This is the outer wall of a tilting cradle in which a robot fills a crate, and it guides the crate's side. Positions are (forward of the frame's posts, height), in mm. The crate, 400 long and 125 high, stands at height 750, centred at 377. Two bars 30 x 15 at 182.5 and 507.5, and a 30 mm square tube at 570, end on the wall with tops at 708. A gate's hinge rod takes an M6 screw at (600, 718), and its cylinder's boss a 12 mm spigot at (402, 733). A clamp pad 70 x 18 passes through at (410, 790). A tilt cylinder hangs outside at (325, 850), 25 mm off the wall's middle, with 295 N. Photo eyes look through at (205, 790) and (545, 790), a sensor hub sits on M4 screws at 125 and 285, height 733, and an M12 cable gland at (548, 652). The yearly need is 36.

The wall must be smooth toward the crate and hold many small fittings in true relation, so it is one laser-cut plate of S235. At 4 mm it takes M4 threads directly.

Its top edge at 812 guides the lower half of the crate, and a skirt down to 630 covers the ends of bars and tube and takes the gland. A nose reaches forward to the hinge.

The tilt cylinder decides the only tall feature, a tab up to 864. Its 295 N, 25 mm off the plate's middle, bends the 72 mm wide root with 7.4 N m, about 38 MPa.

The clamp's window is 74 x 21 mm, 2 mm clear at each end of the pad. Four more windows lighten the plate, since the lift carries it; the strip between the upper two keeps the boss.

The part in CadQuery (millimetres):

```python
"""Outer cradle side."""

import math
import cadquery as cq

PLATE = 4
M6_FREE = 6.6
BOSS_SPIGOT = 12
ROD_EYE_L = 36
ROD_NUT = 4
ROD_SET = 3
EYE_HOLES = 22
TWIN_H = 21
PAD_W = 70
PAD_HEIGHT = 40
DECK_Z = 750
TRACK_Z = 708
EYE_Z = DECK_Z + PAD_HEIGHT
LIGHT_TUBE = 30
CRADLE_LOW, SKIRT_LOW, GUIDE_LOW, GUIDE_TOP, GUIDE_START, GUIDE_END = TRACK_Z - LIGHT_TUBE, 630, 765, 812, 115, 560
TILT_CYLINDER_X = 325
TILT_TOP_Z = 850
CLAMP_X, STATION_EYES, SENSOR_BOX = 410, (205, 545), (205, 733)
SENSOR_HOLES, GLAND_AT = 160, (548, 652)
HINGE_X = 600
HINGE_Z = 718
GATE_STROKE = 40
GATE_PIN = (-GATE_STROKE / 2, GATE_STROKE / 2)
GATE_LEAN = 1.5  # degrees by which the gate's cylinder dips to the rear


def sin(angle):
    return math.sin(math.radians(angle))


def cos(angle):
    return math.cos(math.radians(angle))


def pin_to_pin(bore, stroke, extension=0):
    """Rear pivot to rod eye of a drawn-in ISO 6432 cylinder."""
    return {20: 71 + 24, 25: 76 + 28}[bore] + stroke + extension + ROD_SET + ROD_NUT + ROD_EYE_L


GATE_ANCHOR = (HINGE_X + GATE_PIN[0] - pin_to_pin(20, GATE_STROKE) * cos(GATE_LEAN), HINGE_Z + GATE_PIN[1] - pin_to_pin(20, GATE_STROKE) * sin(GATE_LEAN))


def holes(d, points):
    """Cutters for through holes at these points."""
    return cq.Workplane("XY").pushPoints(points).circle(d / 2).extrude(PLATE, both=True)


def window(x, y, w, h, r):
    return cq.Workplane("XY").box(w, h, 2 * PLATE).edges("|Z").fillet(r).translate((x, y, 0))


def cradle_outline(low, tab):
    nose = [(HINGE_X - 4, low), (HINGE_X + 11, TRACK_Z), (HINGE_X + 11, HINGE_Z + 9), (HINGE_X - 12, HINGE_Z + 9), (HINGE_X - 20, TRACK_Z + 4), (GUIDE_END, TRACK_Z + 4)]
    return [(GUIDE_START + 25, low), *nose, (GUIDE_END, GUIDE_TOP), *tab, (GUIDE_START, GUIDE_TOP), (GUIDE_START, TRACK_Z + 4)]


tab = [(TILT_CYLINDER_X + 20, GUIDE_TOP), (TILT_CYLINDER_X + 12, TILT_TOP_Z + 14), (TILT_CYLINDER_X - 44, TILT_TOP_Z + 14), (TILT_CYLINDER_X - 52, GUIDE_TOP)]
side = (
    cq.Workplane("XY")
    .polyline(cradle_outline(SKIRT_LOW, tab))
    .close()
    .extrude(PLATE / 2, both=True)
    .edges("|Z")
    .fillet(3)
)
for x, w in ((342, 80), (484, 105)):
    side = side.cut(window(x, (TRACK_Z + GUIDE_LOW) / 2 + 2, w, GUIDE_LOW - TRACK_Z - 4, 6))
for x, w in ((255, 80), (420, 110)):
    side = side.cut(window(x, CRADLE_LOW + 8, w, 20, 6))
side = (
    side.cut(window(CLAMP_X, DECK_Z + PAD_HEIGHT, PAD_W + 4, TWIN_H, 2))
    .cut(holes(M6_FREE, [(HINGE_X, HINGE_Z)]))
    .cut(holes(BOSS_SPIGOT, [GATE_ANCHOR]))
    .cut(holes(12.3, [GLAND_AT]))  # gland M12
    .cut(holes(4, [(SENSOR_BOX[0] + s * SENSOR_HOLES / 2, SENSOR_BOX[1]) for s in (-1, 1)]))
)
# For each photo eye's lens and its two screws
side = side.cut(holes(9, [(x, EYE_Z) for x in STATION_EYES]))
side = side.cut(holes(4, [(x, EYE_Z + s * EYE_HOLES / 2) for x in STATION_EYES for s in (-1, 1)]))

result = side
```
